A robot's floor track has a hollow steel bed, 400 mm wide with 18 mm corner radii. On one side of its top we need a true seat for a guide rail and a gear rack.

Measured from the bed's centre line, the rail is 34 mm wide on a line at 155 mm, and the rack 24 mm wide on a line at 104 mm. Their undersides are level. The rail takes M8 screws every 80 mm. The rack takes M6 screws every 140 mm, on a line at 106 mm. Under each of these screws the bed has an 11 mm clearance hole.

The pinion runs on the rack's inner side. At peak it drives with 5.7 kN and pushes the rack outward with 2.1 kN. Rail and rack must stay parallel.

The rail is 3,330 mm long, but our mill's travel means three equal seats end to end, 1,120 mm each. The first rail screw is 40 mm from a seat's end, the first rack screw 70 mm. We need 600 seats a year, for a dusty hall.

Rail and rack need one flat level and one common straight edge. I use mild steel flat bar, because it welds to the bed. Milling comes after welding, so that weld distortion is cut away. The mill reaches one seat at a time, so the bed is moved along twice, and each time set in line with the faces already cut.

The seat runs from 80 to 180 mm off the centre line. That carries both parts and ends 2 mm inside the flat of the bed, which stops at 182 mm.

The rack's outer side is at 116 mm and the rail's inner side at 138 mm. A rib fills those 22 mm and stands 4 mm high. Both parts are pushed against it, so its two milled sides set them parallel. It also takes the rack's 2.1 kN, which the M6 screws would otherwise hold by friction.

The finished seat is 12 mm thick, which gives the M8 threads one and a half diameters. Each length has fourteen M8 and eight M6 holes, tapped right through.

The part in FreeCAD (millimetres):

```python
"""Far rail seat."""

import FreeCAD as App
import Part
from FreeCAD import Vector


def block(x0, x1, y0, y1, z0, z1):
    return Part.makeBox(x1 - x0, y1 - y0, z1 - z0, Vector(x0, y0, z0))


RAIL_Y = 155
RAIL_WIDE = 34
RAIL_X0 = -775
RAIL_PITCH, RACK_PITCH = 80, 140
RAIL_SPOTS = [(RAIL_X0 + 25 + RAIL_PITCH * k, 0) for k in range(42)]
RACK_Y = 104
RACK_SIDE = 24
RACK_SPOTS = [(RAIL_X0 + 55 + RACK_PITCH * k, 2) for k in range(24)]
SEAT_THICK, SEAT_RIB, SEAT_X0, SEAT_LENGTH = 12, 4, RAIL_X0 - 15, 1120      # three lengths a side, for the mill's travel
FAR_SEAT = (80, 180)
SEAT_RIB_Y = (RACK_Y + RACK_SIDE / 2, RAIL_Y - RAIL_WIDE / 2)


def seat_holes(spots, y, size):
    return [Part.makeCylinder(size / 2, SEAT_THICK + 2, Vector(x - SEAT_X0, y + v, -1))
            for x, v in spots if x < SEAT_X0 + SEAT_LENGTH]


FAR_SEAT_HOLES = {"rail holes": seat_holes(RAIL_SPOTS, RAIL_Y, 8), "rack holes": seat_holes(RACK_SPOTS, RACK_Y, 6)}

seat = block(0, SEAT_LENGTH, *FAR_SEAT, 0, SEAT_THICK)
rib = block(0, SEAT_LENGTH, *SEAT_RIB_Y, SEAT_THICK, SEAT_THICK + SEAT_RIB)
body = seat.fuse(rib).removeSplitter()
for holes in FAR_SEAT_HOLES.values():
    body = body.cut(holes)

result = body
Part.show(result)
```
